Two cables leave a square post behind a robot's display and turn inward to the screen. We need the lid that hides them, on the right-hand side. Measure from the post's axis and top, and backward from the plane of the post's back.

- The front cover, which the lid must match in outline, runs from 41.5 mm inward to 35.5 mm outward, and from 22 mm above to 107 mm below. It has M3 threads, 6 mm deep from the plane: 21.5 out and 32 down; 29.5 in and 11 down; 18.5 out and 85 down. The screws are M3 x 16. A round-ended slot, 13 x 4 mm, runs right through the cover, centred 31.5 in and 7 above the top, with its outer end tipped 25 degrees down; the lid must continue it.
- A 3 mm plate, painted, lies on the plane, from the display to 29.5 out, between the top and 46 down. Its upper outer corner is cut off, 19 across and 20 down. Two nuts on it, 11 and 35 down, stand 2 mm proud. The upper two screws pass through it; the front cover has no other fixing, so cover and lid must grip the plate between them.
- The cables, up to 5 mm thick, come out of a 44 x 14 mm upright slot centred 76 down. They run inward 29 and 40 down, centred 9.5 mm back.
- The display's rear cover alongside is 15.5 mm deep.

No load; wiped daily. 60 a year.

The neighbour's depth sets the thickness: at 15.5 mm the lid ends level with the display's rear cover. It is printed from PA12 powder and painted, since 60 a year don't justify a mould.

Inside are two levels. A pocket 4.5 mm deep fits round the plate with 0.5 mm to spare at its edges. Paint adds about 0.1 mm to each face of the plate and the print may be 0.3 mm out, so with a pocket only as deep as the bare plate, 3 mm, the lid could stand up to 0.5 mm off the front cover. A deeper pocket alone would leave both covers loose on the plate, so two rings of 2 mm foam, 16 mm outside and 4 mm inside, are stuck to its floor round the upper two screws. The painted plate, 3.2 mm thick, leaves the foam 1.3 mm, give or take 0.3, so the lid closes flat and the plate is still gripped. A channel 13 mm deep starts at the cable slot, passes over the two nuts and turns inward to the display. The thickest cable reaches 9.5 + 2.5 = 12 mm back, so it clears by 1 mm, and 2.5 mm of wall is left behind it.

The three screws seat 11 mm from the joint, so an M3 x 16 reaches 5 mm into its thread. Their heads lie in 6.5 mm counterbores 4.5 mm deep, below the surface, where a cloth won't catch.

The part in build123d (millimetres):

```python
"""Right shoulder lid.

x runs outward, to the right as one faces the display, y backward and z up.
The brief's datum, on the post's axis at its top and in the plane of its back, is (232.5, -24, 1344).
"""

from build123d import *

SKIN = 1.5
PLATE = 3
PLATE_ROOM = PLATE + 1.5  # for the plate, its paint and 2 mm foam rings, squeezed to 1.3; the rings are stuck in after painting
CLEAR = {2.5: 2.9, 3: 3.4, 4: 4.5, 5: 5.5, 6: 6.6, 8: 9}  # clearance holes
NECK = 22
NECK_Y = -35
HEAD_Y = NECK_Y + NECK / 2  # the plane of the back of the post, here called the neck
COVER_GAP = 14
COVER_TOP = 1366
LID_T, LID_SEAT, LID_ROOM = COVER_GAP + SKIN, 11, 13
SHOULDER = [(191, 1284), (207, 1270), (207, 1249), (219, 1237), (246, 1237), (258, 1248), (258, 1266), (268, 1284), (268, 1327), (229, COVER_TOP), (191, COVER_TOP)]
SHOULDER_SCREWS = [(254, 1312), (203, 1333), (251, 1259)]


def facing(y):
    """The (x, z) plane at y; it extrudes toward the front."""
    return Plane.XZ.offset(-y)


def prism(plane, corners, amount, mode=Mode.ADD, radius=0):
    with BuildSketch(plane) as sketch:
        Polygon(*corners, align=None)
        if radius:
            fillet(sketch.vertices(), radius)
    extrude(sketch.sketch, amount, dir=plane.z_dir, mode=mode)


def slab(plane, centres, size, amount, mode=Mode.ADD, radius=0, turn=0):
    with BuildSketch(plane) as sketch:
        with Locations(*centres):
            if radius * 2 == size[1]:
                SlotOverall(*size, rotation=turn)
            elif radius:
                RectangleRounded(*size, radius, rotation=turn)
            else:
                Rectangle(*size, rotation=turn)
    extrude(sketch.sketch, amount, dir=plane.z_dir, mode=mode)


def discs(plane, centres, d, amount, mode=Mode.ADD):
    with BuildSketch(plane) as sketch:
        with Locations(*centres):
            Circle(d / 2)
    extrude(sketch.sketch, amount, dir=plane.z_dir, mode=mode)


def holes(plane, centres, d, depth):
    discs(plane, centres, d, depth, Mode.SUBTRACT)


def shoulder_window():
    slab(facing(0), [(201, 1351)], (13, 4), 70, Mode.SUBTRACT, 2, -25)


def lid(outline, pocket, channel, screws):
    """A rear lid, with a pocket that fits round the plate and a channel for the cables."""
    prism(facing(HEAD_Y), outline, -LID_T, radius=1)
    prism(facing(HEAD_Y), pocket, -PLATE_ROOM, Mode.SUBTRACT)
    prism(facing(HEAD_Y), channel, -LID_ROOM, Mode.SUBTRACT)
    holes(facing(HEAD_Y), screws, CLEAR[3], -LID_T)
    holes(facing(HEAD_Y + LID_SEAT), screws, 6.5, -LID_T)


pocket = [(190, 1297.5), (262.5, 1297.5), (262.5, 1324.5), (243.5, 1344.5), (190, 1344.5)]
channel = [(190, 1292), (210, 1292), (222, 1280), (222, 1244), (244, 1244), (244, 1340), (222, 1340), (222, 1323), (190, 1323)]
with BuildPart() as cover:
    lid(SHOULDER, pocket, channel, SHOULDER_SCREWS)
    shoulder_window()

result = cover.part
```
